In a microplate reader, a sprung plastic pusher seats the plate in its carrier. Pusher and spring lie in grooves in the carrier's underside, and this part keeps them there.

Measured inward from the carrier's left edge and back from the front of a recess in its underside:

- The recess is 3 mm deep, 23.3 mm wide and 64.6 mm long, open at the left edge, with 2.5 mm inside corners.
- Grooves to cover: the pusher's from 9 to 21 mm in, as far as 39 mm back, with a branch to the left edge; the spring's, 5.2 mm wide, on to 56 mm back, where its last 5.2 mm are 10 mm wide.
- The pusher slides on this part by up to 6 mm.
- M3 screws come down through the carrier 4.5 mm in, at 7.3 and 56.3 mm back.
- The carrier's underside passes 2.1 mm above a glass window and, on its way out, 1.7 mm above the sill of the reader's port, so nothing may stand out below it.
- Surfaces are wiped with 70% ethanol.
- 1,000 a year are needed.

This is a flat cover that has to end flush with the carrier and take two screws from above. Nuts or screw heads underneath are 1.65 to 2.4 mm high: at the front screw they would strike the port's sill or clear it by less than 0.1 mm, so the threads are in the plate itself.

That decides the material. I laser cut it from 3 mm stainless steel 304: the plate fills the recess, and its thickness gives an M3 screw six turns of thread (3 / 0.5). Steel holds these short threads better than aluminium would, and it needs no coating against ethanol. The pusher slides on its flat face.

The outline is 23 x 64 mm. That leaves 0.3 mm to the recess at the front, rear and inner side, and brings the outer edge level with the carrier's. It bears on 2 mm of land beside the pusher's groove. Corners of 2.5 mm follow the recess, whose corners are rounded by the cutter.

The model, in build123d:

```python
"""Keeper. x = 0 is the carrier's middle, y = 0 lies 1.7 mm ahead of the recess's front, z = 0 is the carrier's underside."""

from build123d import *

TRAY_W = 118
CORNER_R = 2.5
KEEPER_X = -36
KEEPER_Y = (2, 66)
KEEPER_T = 3
KEEPER_SCREWS = [(-54.5, 9), (-54.5, 58)]
UP = (0, 0, 1)
CUT, LOW = Mode.SUBTRACT, (Align.CENTER, Align.CENTER, Align.MIN)


def aim(place, way):
    """A place whose z axis points the given way."""
    return Plane(place, z_dir=way).location


def bore(places, way, d, depth, mode=CUT):
    """Round holes, or pegs, that start at places and run the given way."""
    with Locations(*[aim(p, way) for p in places]):
        Cylinder(d / 2, depth, align=LOW, mode=mode)


def pad(plane, u, v, radius, depth, taper=0, mode=Mode.ADD):
    """A rounded rectangle between limits on a plane, extruded; it narrows by taper, to either side of the plane."""
    with BuildPart(mode=Mode.PRIVATE) as prism:
        with BuildSketch() as shape:
            Rectangle(abs(u[1] - u[0]), abs(v[1] - v[0]))
            if radius:
                fillet(shape.vertices(), radius)
        extrude(amount=abs(depth), taper=taper)
    add(plane * Pos(sum(u) / 2, sum(v) / 2) * Rot(180 * (depth < 0), 0, 0) * prism.part, mode=mode)


with BuildPart() as keeper:
    pad(Plane.XY, (-TRAY_W / 2, KEEPER_X), KEEPER_Y, CORNER_R, KEEPER_T)
    bore([(x, y, 0) for x, y in KEEPER_SCREWS], UP, 3, KEEPER_T)

result = keeper.part
```
